A welding torch hangs on an arm bar beside a robot's tool flange, and this adapter joins the bar to the flange so that both go back to the same place after a torch change. The flange follows ISO 9409-1-50-4-M6: four M6 threads on a 50 mm circle at 45°, a recess 31.5 mm across and 6 mm deep, and a 6 mm dowel at x = -25 that stands out 7 mm; the bar's foot is 20 mm wide, runs from x = -16 to 16, and has M6 threads at x = ±8 facing the flange. Up to 5 kg acts 168 mm from the flange's axis, which twists the joint with 8.2 N m, amid spatter and dust, and 100 adapters are needed a year.

The flange is round and locates by its recess, so the adapter is turned from 6061-T6 bar, 70 mm across and 10 mm thick. A pilot of 31.46 mm, 4 mm high, centres it, and a 6.1 mm hole over the dowel sets its angle.

The bar lies in a groove 20.15 mm wide and 3 mm deep. The groove's walls stop it from turning, so the 8.2 N m doesn't rest on screw friction alone.

Two countersunk M6 screws hold the bar from the flange side. Their heads sink into the pilot's face and stay within its edge at ±8 mm. The bar is therefore fitted first.

The four flange screws then go in from the front. Their 11 mm counterbores leave 4 mm under the heads and 2 mm of metal beside the groove, so a key reaches them past the bar.

CAD program (CadQuery, mm):

```python
"""Bracket disc."""

import cadquery as cq

TOOL_PCD = 50
TOOL_RECESS = 31.5
BRACKET_DISC_D = 70
BRACKET_DISC_T = 10
BRACKET_W = 20
BRACKET_SCREW_X = (-8, 8)
BRACKET_GROOVE = 3
BRACKET_PLAY = 0.15
CLEAR = {2.5: 2.9, 3: 3.4, 4: 4.5, 5: 5.5, 6: 6.6, 8: 9}
SUNK = {3: 6.72, 4: 8.96, 5: 11.2, 6: 13.44}  # ISO 10642 heads

DISC_HEAD, DISC_PILOT, DOWEL_SLIP = 4, 4, 6.1  # under the heads of the four flange screws, into the tool flange, and round its dowel


def make_bracket_disc():
    pilot_r = TOOL_RECESS / 2 - 0.02
    disc_r = BRACKET_DISC_D / 2
    return (
        cq.Workplane("XZ")
        .polyline([
            (0, -DISC_PILOT),
            (pilot_r - 0.5, -DISC_PILOT),
            (pilot_r, -DISC_PILOT + 0.5),
            (pilot_r, 0),
            (disc_r, 0),
            (disc_r, BRACKET_DISC_T - 1),
            (disc_r - 1, BRACKET_DISC_T),
            (0, BRACKET_DISC_T),
        ])
        .close()
        .revolve(360, (0, 0, 0), (0, 1, 0))
        .faces(">Z").workplane(origin=(0, 0, 0))
        .polarArray(TOOL_PCD / 2, 45, 360, 4)
        .cboreHole(CLEAR[6], 11, BRACKET_DISC_T - DISC_HEAD)
        .faces(">Z").workplane(origin=(0, 0, 0))
        .pushPoints([(-TOOL_PCD / 2, 0)])
        .hole(DOWEL_SLIP)
        # the groove that keeps the arm from turning
        .faces(">Z").workplane(origin=(0, 0, 0))
        .rect(2 * BRACKET_DISC_D, BRACKET_W + BRACKET_PLAY)
        .cutBlind(-BRACKET_GROOVE)
        .faces("<Z").workplane(origin=(0, 0, 0))
        .pushPoints([(x, 0) for x in BRACKET_SCREW_X])
        .cskHole(CLEAR[6], SUNK[6], 90)
    )


result = make_bracket_disc()
```
